Hydraulic hoses on a tipping carrier must be kept in their lane where they cross a chassis bar and where they run under the hopper floor. Three guides per machine, 1,200 a year, all alike if possible.

- Each sits on a flat painted steel surface and stays there for life.
- The widest place has four hoses side by side, 12 mm outside and 14 mm apart, so 54 mm in all. The others have two.
- The hoses shift lengthwise as the hopper tips, so nothing may cut or pinch them.
- Opposite each surface another part comes as near as 64 mm.
- Load: the hoses' weight and an occasional tug by hand.
- Mud must not collect around the hoses.

A round bar has no edges to cut a hose and no pocket to hold mud, so the guide is a plain staple of 8 mm S235 bar, bent twice and welded on by its two ends.

The legs are 66 mm apart between centres, which leaves 58 mm inside for the 54 mm of four hoses. Under the bow there are 20 mm of height, so a 12 mm hose slides freely but can't climb over its neighbour. The whole guide stands 28 mm high, less than half the room. The places with two hoses use the same staple, so one bending set-up covers all three.

The bends have a 12 mm centre-line radius, one and a half bar diameters. This leaves 12 mm of straight leg at each end for welding.

The model, in CadQuery:

```python
"""Hose guide."""

import cadquery as cq

GUIDE_D = 8
GUIDE_W = 66
GUIDE_H = 24
GUIDE_R = 12

path = (
    cq.Workplane("YZ")
    .moveTo(-GUIDE_W / 2, 0)
    .lineTo(-GUIDE_W / 2, GUIDE_H - GUIDE_R)
    .tangentArcPoint((GUIDE_R, GUIDE_R), relative=True)
    .lineTo(GUIDE_W / 2 - GUIDE_R, GUIDE_H)
    .tangentArcPoint((GUIDE_R, -GUIDE_R), relative=True)
    .lineTo(GUIDE_W / 2, 0)
)

tube = (
    cq.Workplane("XY", origin=(0, -GUIDE_W / 2, 0))
    .circle(GUIDE_D / 2)
    .sweep(path)
)

result = tube
```
